- Job: joins a robot arm's base drum to the steel pedestal below it. Datum: the base axis and the pedestal's top face, z = 0; angles from the front.
- Pedestal top: octagon, 1,140 mm across flats, 40 thick, with a 700 opening. Eight M24 threads on radius 522, at 12° to each side of 0, 90, 180 and 270°. Two 20 mm locating pins on radius 522 at 90 and 270°.
- Drum: flat underside at z = 115, from 770 to 872 diameter. Twelve M20 threads, open downward, on an 820 circle from 15°, every 30°. Two 12 mm dowels on the same circle at 0 and 180°.
- Cable harnesses pass through the middle.
- Load: 70 kN m of tilt and 30 kN m of twist, both ways.
- Indoors. 5 a year.

The foot has to spread a tilting load from an 872 mm joint out to bolts on radius 522. A flared ring does that, and at five a year a sand casting in ductile iron gives the shape without a large weldment.

The most loaded bolt sees about 2 × 70 / (8 × 0.522) = 34 kN, little for an M24. Each bolt has its own lug, 66 mm high, with a milled seat. On the sole, only eight small pads are milled; they stand 3 mm proud, so the ring cannot rock on its cast underside.

The flared wall is about 35 mm thick. At the top it turns into a lip, 30 mm thick at the seats of the drum's M20 screws, which go up from inside. The pin holes are reamed with the neighbours bolted up. The rear has two oval recesses and the front two open pockets. The floors of the recesses slope with the wall and leave 16 mm of iron behind them. An upright floor, 478 mm from the axis, would break through the leaning wall at its foot, in a slit up to 13 mm high, and the iron above it would thin to a sharp edge that will not fill cleanly in sand.

CAD program (build123d, mm):

```python
"""Foot."""

import functools
import math
from collections import namedtuple
from build123d import *

X, Y, Z = Vector(1, 0, 0), Vector(0, 1, 0), Vector(0, 0, 1)
CUT = Mode.SUBTRACT
PITCH = {3: 0.5, 4: 0.7, 5: 0.8, 6: 1, 8: 1.25, 10: 1.5, 12: 1.75, 16: 2, 20: 2.5, 24: 3}
CLEAR = {3: 3.4, 4: 4.5, 5: 5.5, 6: 6.6, 8: 9, 10: 11, 12: 13.5, 16: 17.5, 20: 22, 24: 25}
RIVET_NUT = {4: (6, 8), 6: (9, 11)}  # hole, and length when set
STOCK = 4  # left on castings where they are machined
FIXTURE_D = 9  # holes by which a casting is screwed to the machine's plate


def face(origin, normal):
    """The plane of a face that looks along normal."""
    return Plane(origin, x_dir=Y if abs(normal.X) > 0.9 else (X - normal * normal.X).normalized(), z_dir=normal)


def polar(r, angle):
    return (r * math.cos(math.radians(angle)), r * math.sin(math.radians(angle)))


def circle_of(d, count, start=0):
    return [polar(d / 2, start + 360 * k / count) for k in range(count)]


def revolved(points, plane=Plane.XY):
    """A closed profile of (radius, height), turned about the plane's normal."""
    with BuildPart(mode=Mode.PRIVATE) as piece:
        with BuildSketch(Plane.XZ):
            with BuildLine():
                Polyline(*points, close=True)
            make_face()
        revolve(axis=Axis.Z)
    return piece.part.moved(plane.location)


def outline(points):
    """A polygon of (x, y) or (x, y, corner radius)."""
    with BuildSketch(mode=Mode.PRIVATE) as sketch:
        with BuildLine():
            Polyline(*[p[:2] for p in points], close=True)
        make_face()
        for x, y, r in (p for p in points if len(p) > 2):
            fillet(sketch.vertices().sort_by_distance((x, y, 0))[0], r)
    shape = sketch.sketch.face()
    return shape if shape.normal_at().Z > 0 else -shape


def stadium(x0, r0, x1, r1):
    """Two circles on the x axis and their tangents."""
    lean = math.degrees(math.acos((r0 - r1) / (x1 - x0)))
    a, b, c, d = (Vector(x, 0) + Vector(polar(r, way * lean)) for x, r, way in ((x0, r0, 1), (x0, r0, -1), (x1, r1, -1), (x1, r1, 1)))
    return Face(Wire([Edge.make_three_point_arc(a, (x0 - r0, 0), b), Edge.make_line(b, c), Edge.make_three_point_arc(c, (x1 + r1, 0), d), Edge.make_line(d, a)]))


def prism(shape, plane, z0, z1):
    return Solid.extrude(shape.moved(plane.offset(z0).location), plane.z_dir * (z1 - z0))


def lofted(plane, *levels):
    """A solid through (height, outline) pairs, straight between them."""
    return Solid.make_loft([shape.outer_wire().moved(plane.offset(z).location) for z, shape in levels], ruled=True)


class Seat(namedtuple("Seat", "name plane d height open_d lead spots", defaults=[0, 0, ((0, 0),)])):
    """A machined round face on plane, with its wall up to height. open_d is free already; lead chamfers the mouth of a fit."""

    def solids(self):
        r, h = self.d / 2, self.height
        mouth = [(r, h - self.lead), (r + self.lead, h)] if self.lead else [(r, h)]
        tool = revolved([(0, 0), (r, 0), *mouth, (0, h)])
        return [tool.moved(self.plane.location * Pos(spot)) for spot in self.spots]


class Holes(namedtuple("Holes", "name plane spots d depth kind fine", defaults=["drill", 0])):
    """Holes from plane into the metal: "drill", "ream", "tap" (depth of thread, and its pitch if fine) or "sink" (flat floor)."""

    def pitch(self):
        return self.fine or PITCH[self.d]

    def drill(self):
        """Diameter and depth of the drill."""
        if self.kind == "tap":
            return round(self.d - self.pitch() + 0.01, 1), self.depth + 3 * self.pitch()
        return (round(self.d - 0.2, 1) if self.d < 13 else self.d - 0.5, self.depth) if self.kind == "ream" else (self.d, self.depth)

    def solids(self):
        d, deep = self.drill()
        point = 0 if self.kind == "sink" else d / 2 / math.tan(math.radians(59))
        pilot = [(d / 2, z) for z in sorted({-self.depth, -deep}, reverse=True)] if d < self.d else []
        tool = revolved([(0, 0), (self.d / 2, 0), (self.d / 2, -self.depth), *pilot, (0, -deep - point)])
        return [tool.moved(place) for place in self.places()]

    def places(self, lift=0):
        return [self.plane.location * Pos(*spot, lift) for spot in self.spots]

    def tapped(self, d, grip, depth):
        """The threads under these clearance holes, in the piece that lies grip further in."""
        return Holes(self.name, self.plane.offset(-grip), self.spots, d, depth, "tap")

    def for_nuts(self, d, grip, wall):
        """The holes for rivet nuts under these clearance holes, in the thin wall that lies grip further in."""
        return Holes(self.name, self.plane.offset(-grip), self.spots, RIVET_NUT[d][0], wall + 1)

    def seen_from(self, place):
        """The same holes in the coordinates of a piece that holds this one at place."""
        return self._replace(plane=Plane(place * self.plane.location))


def machined(blank, features):
    """The blank less its seats, holes and keyways."""
    with BuildPart(mode=Mode.PRIVATE) as piece:
        add(blank)
        for feature in features:
            add(feature.solids(), mode=CUT)
    return piece.part


def slab(a, b, x=0, y=0, r=3):
    return outline([(x - a / 2, y - b / 2, r), (x + a / 2, y - b / 2, r), (x + a / 2, y + b / 2, r), (x - a / 2, y + b / 2, r)])


Casting = namedtuple("Casting", "body void")  # the pattern's shape, and what the cores leave free in it
FOOT_H, FOOT_R, FOOT_TOP_R, FOOT_BORE_D, FOOT_LIP = 115, 535, 468, 770, 30
LUG_R, LUG_H, LUG_STEP, LUG_ANGLES, BOLT_R, BOLT_ANGLE = 556, 66, 42, (6.5, 17.5), 522, 12
FOOT_SPOTS = [polar(BOLT_R, 90 * k + way * BOLT_ANGLE) for k in range(4) for way in (-1, 1)]
FOOT_BOLTS = Holes("foot bolts", Plane.XY.offset(LUG_H), FOOT_SPOTS, CLEAR[24], LUG_H + 1)
FOOT_PINS = Holes("locating pins", Plane.XY.offset(LUG_STEP + 12), [polar(BOLT_R, a) for a in (90, 270)], 20, LUG_STEP + 13, "ream")
FOOT_WINDOWS, FOOT_POCKETS, FOOT_POCKET = (135, 225), (45, 315), (454, 190, 48)  # angles; a pocket's back wall, width and floor
DRUM_SCREWS = Holes("drum screws", face((0, 0, FOOT_H - FOOT_LIP), -Z), circle_of(820, 12, 15), CLEAR[20], FOOT_LIP + 1)


def sector(diameters, angle):
    outer, inner = (d / 2 for d in diameters)
    arcs = [Edge.make_three_point_arc(*(polar(r, a) for a in (0, angle / 2, angle))) for r in (outer, inner)]
    shape = Face(Wire([arcs[0], Edge.make_line(arcs[0] @ 1, arcs[1] @ 1), arcs[1], Edge.make_line(arcs[1] @ 0, arcs[0] @ 0)]))
    return shape if shape.normal_at().Z > 0 else -shape


JOINT_R = 436  # the machined land between foot and drum
DRUM_PINS = Holes("dowels", Plane.XY.offset(FOOT_H), circle_of(820, 2), 12, 21, "ream")
FOOT_FIXTURE = Holes("fixture holes", Plane.XY.offset(85), circle_of(2 * FOOT_R - 40, 4, 25), FIXTURE_D, 85)
FOOT_WORK = [FOOT_FIXTURE,
             Seat("sole pads", face((0, 0, 0), -Z), 96, STOCK + 1, spots=FOOT_SPOTS),
             Holes("screw seats", DRUM_SCREWS.plane.offset(STOCK + 1), DRUM_SCREWS.spots, 36, STOCK + 1, "sink"),
             Seat("drum land", Plane.XY.offset(FOOT_H), 2 * JOINT_R + 4, STOCK + 1, FOOT_BORE_D - 10),
             Seat("bolt seats", FOOT_BOLTS.plane, 58, 40, spots=FOOT_SPOTS), DRUM_SCREWS, DRUM_PINS._replace(depth=FOOT_LIP + STOCK + 1), FOOT_BOLTS, FOOT_PINS]


def lug(angles, height):
    """A drafted block on the foot's rim between two angles."""
    return lofted(Plane.XY.rotated((0, 0, angles[0])), (3, sector((2 * LUG_R, 900), angles[1] - angles[0])), (height, sector((2 * LUG_R - 6, 906), angles[1] - angles[0] - 0.8).rotate(Axis.Z, 0.4)))


def foot_pockets(wall):
    """The two drafted pockets in the front flanks, or with their walls."""
    back, width, floor = FOOT_POCKET
    pocket = lofted(Plane.XY, *((z, slab(120 + 2 * grow, width + 2 * grow, back + 60, 0, 12 + grow)) for z, grow in ((floor - wall, wall), (FOOT_H + 10, wall + 4))))
    return [pocket.rotate(Axis.Z, a) for a in FOOT_POCKETS]


@functools.cache
def foot_casting():
    top, bore = FOOT_H + STOCK, FOOT_BORE_D / 2
    with BuildPart(mode=Mode.PRIVATE) as body:
        add(revolved([(0, -50), (486, -50), (492, 3), (FOOT_R, 3), (FOOT_R - 1, 25), (FOOT_TOP_R, FOOT_H - 2), (JOINT_R, FOOT_H - 2), (JOINT_R - 1, top), (bore - 2, top), (bore - 6, top + 40), (0, top + 40)]))
        with PolarLocations(0, 4):
            add([lug(LUG_ANGLES, LUG_H + STOCK), lug((-LUG_ANGLES[1], -LUG_ANGLES[0]), LUG_H + STOCK), lug((-LUG_ANGLES[0] - 1, LUG_ANGLES[0] + 1), LUG_STEP).transformed((0, 0, 0), (-1, 0, 0))])
        with Locations(*FOOT_SPOTS):
            add(revolved([(0, -STOCK), (26, -STOCK), (28, 4), (0, 4)]))
        add(foot_pockets(0), mode=CUT)
    room = revolved([(0, -60), (492.5, -60), (492.5, 3), (490, 25), (448, FOOT_H - FOOT_LIP - STOCK), (bore + 1, FOOT_H - FOOT_LIP - STOCK), (bore, top + 50), (0, top + 50)])
    behind = Solid.make_cone(510, 450, 80, Plane.XY.offset(25))  # slopes with the wall, and keeps 16 of iron between the room and the rear recesses
    windows = [prism(stadium(-70, 34, 70, 34), Plane((0, 0, 62), x_dir=Y, z_dir=X), 440, 600).rotate(Axis.Z, a).cut(behind) for a in FOOT_WINDOWS]
    return Casting(body.part, [room.cut(*foot_pockets(16)), *windows])


casting = foot_casting()
features = FOOT_WORK

with BuildPart(mode=Mode.PRIVATE) as piece:
    add(casting.body)
    for void in casting.void:
        add(void, mode=CUT)

result = machined(piece.part, features)
```
